Side cover with a service hatch, for the left of an indoor robot; 300 a year.

Lengths count from the wheel axis (+ to the rear), heights from the floor, depths from the robot's middle.
- It fills the side between two end covers, which by their draft begin at ±259.5 at the foot and at ±261 at the top. Their outside leans in from 235 at the foot to 234 at a height of 172, slopes to 202 at 205, then runs level inward. Match it.
- A guard stands 1 mm above the top, its outer face at 172. Its ends are at ±262, and its corners are rounded to 42. Reach under it.
- The bumper's top is at 58.
- M4 threads at ±251, heights 68 and 162, in faces at 232.
- A wheel arch trim with a radius of 83.5 about height 85, straight below, fits into the cover.
- A steel hatch, 79 mm square and 3 thick, centred at +165 and height 116, lies flush on a bracket at 232, which stands back at 215 below a height of 130. A finger must get behind its rear edge.

Knocks and cleaning only. It's a visible face.

But for the flange's width, the section is the same along the whole length, so this is a bent sheet. At 300 a year it needs no mould. I use 3 mm 5052, which bends without cracking and lies flush with the 3 mm hatch. It is powder-coated.

Two bends of 45 degrees follow the end covers to within 1 mm. Those lean in, so just below the lower bend this cover stands 1 mm proud of them, and its outer end edges are rounded by 1 mm.

The top flange runs in to 168 mm, which is 4 mm past the guard's outer face. But beyond ±238 the guard's rounded corners curve away from that line, which would leave a hole up to 14 mm wide into the body at each end. So from ±220 to each end the flange runs in to 138 mm, which at the cover's very end is still 3 mm past the guard.

The cover is 518 mm long at the foot and 521 at the top, which leaves 0.5 mm at each seam all the way up. Its ends are cut to the end covers' lean, 1.5 mm further out at the top; cut square, they would leave 2 mm there.

The arch has a radius of 83.75 mm and ends at a height of 168.75, just below the start of the bend. So close to it, bending pulls the crown a little out of shape, which the trim hides. The four 5 mm screw holes are drilled after bending, because they must meet the threads.

The hatch opening is 80 mm square. At its rear edge a round-ended notch, 26 mm wide and 23 deep, is cut right through, so that a finger gets behind the hatch. A dish routed through half the sheet would end 1.5 mm short of the hatch's back. The notch has straight sides out to the opening, and its corners there are rounded by 2 mm. A circle alone would narrow to 17 mm at the opening, between two sharp points that catch the finger.

CAD program (CadQuery, mm):

```python
"""Left cover. Drawn turned half round: the robot's rear is at -x here, and the cover's outside faces +y."""

import math

import cadquery as cq
from cadquery.selectors import BoxSelector, NearestToPointSelector

SIDES = (-1, 1)  # left and right, or front and rear
HALF_WIDTH = 235
WALL = 3
GAP = 0.5
COVER_HOLE = 5
COVER_Z = 58.5
CREASE_Z = 172
BODY_Z = 205
SHOULDER = 33
SEAM_X, FLANGE_Y = 259.5, 168
WIDE_X, WIDE_Y = 220, 138  # from WIDE_X to each end the flange runs in further, under the guard's rounded corners
END_LEAN, END_R = 1.5, 1  # the ends stand so much further out at the top, and their outer edges are rounded
LOW_SCREW_Z = 68
HIGH_SCREW_Z = 162
SIDE_SCREW_X = 251
ARCH_Z = 85
ARCH_R = 101
ARCH_INNER_R = 81
HATCH_X, HATCH_Z, HATCH_SIZE, NOTCH_X, NOTCH_W, NOTCH_R = 165, 116, (80, 80), 215, 26, 2
HATCH_REAR = HATCH_X + HATCH_SIZE[0] / 2

BEND_R = 4  # inside the bends
MITRE = WALL * math.tan(math.radians(22.5))  # both bends turn by 45 degrees

# section of the bent sheet, outside first
cover = (
    cq.Workplane("YZ")
    .workplane(offset=-(SEAM_X + END_LEAN))
    .polyline([
        (HALF_WIDTH, COVER_Z),
        (HALF_WIDTH, CREASE_Z),
        (HALF_WIDTH - SHOULDER, BODY_Z),
        (WIDE_Y, BODY_Z),
        (WIDE_Y, BODY_Z - WALL),
        (HALF_WIDTH - SHOULDER - MITRE, BODY_Z - WALL),
        (HALF_WIDTH - WALL, CREASE_Z - MITRE),
        (HALF_WIDTH - WALL, COVER_Z),
    ])
    .close()
    .extrude(2 * (SEAM_X + END_LEAN))
)
outer_bends = BoxSelector(
    (-1, HALF_WIDTH - SHOULDER - 0.5, CREASE_Z - 0.5), (1, HALF_WIDTH + 0.5, BODY_Z + 0.5)
)
inner_bends = BoxSelector(
    (-1, HALF_WIDTH - SHOULDER - MITRE - 0.2, CREASE_Z - MITRE - 0.2),
    (1, HALF_WIDTH - WALL + 0.2, BODY_Z - WALL + 0.2),
)
cover = cover.edges("|X").edges(outer_bends).fillet(BEND_R + WALL)
cover = cover.edges("|X").edges(inner_bends).fillet(BEND_R)

# the ends lean as the end covers do
low_x = SEAM_X - GAP
high_x = low_x + END_LEAN
between_ends = (
    cq.Workplane("XZ")
    .polyline([(-low_x, COVER_Z), (low_x, COVER_Z), (high_x, BODY_Z), (-high_x, BODY_Z)])
    .close()
    .extrude(-2 * HALF_WIDTH)
)
cover = cover.intersect(between_ends)

# the rounding runs on from the upright edge over both bends
cover = cover.edges(
    NearestToPointSelector((-SEAM_X, HALF_WIDTH, HATCH_Z))
    + NearestToPointSelector((SEAM_X, HALF_WIDTH, HATCH_Z))
).fillet(END_R)

# between its wide ends the flange is narrower
cover = cover.cut(
    cq.Workplane("XY", origin=(0, WIDE_Y, BODY_Z - WALL))
    .rect(2 * WIDE_X, 2 * (FLANGE_Y - WIDE_Y))
    .extrude(WALL)
    .edges("|Z")
    .fillet(3)
)

arch_w = 2 * (ARCH_INNER_R + WALL) - GAP
arch = (
    cq.Workplane("XZ", origin=(0, HALF_WIDTH, ARCH_Z - ARCH_R))
    .slot2D(2 * ARCH_R + arch_w, arch_w, 90)
    .extrude(WALL)
)
screw_holes = (
    cq.Workplane("XZ", origin=(0, HALF_WIDTH, 0))
    .pushPoints([(end * SIDE_SCREW_X, z) for end in SIDES for z in (LOW_SCREW_Z, HIGH_SCREW_Z)])
    .circle(COVER_HOLE / 2)
    .extrude(WALL)
)
hatch = (
    cq.Workplane("XZ", origin=(-HATCH_X, HALF_WIDTH, HATCH_Z))
    .rect(*HATCH_SIZE)
    .extrude(WALL)
    .edges("|Y")
    .fillet(5)
)
# a finger notch at its rear edge
notch = (
    cq.Workplane("XZ", origin=(-HATCH_REAR, HALF_WIDTH, HATCH_Z))
    .slot2D(2 * (NOTCH_X - HATCH_REAR) + NOTCH_W, NOTCH_W)
    .extrude(WALL)
)
cover = cover.cut(arch).cut(screw_holes).cut(hatch.union(notch))

# the notch's corners at the opening
cover = cover.edges("|Y").edges(
    NearestToPointSelector((-HATCH_REAR, HALF_WIDTH, HATCH_Z - NOTCH_W / 2))
    + NearestToPointSelector((-HATCH_REAR, HALF_WIDTH, HATCH_Z + NOTCH_W / 2))
).fillet(NOTCH_R)

result = cover
```
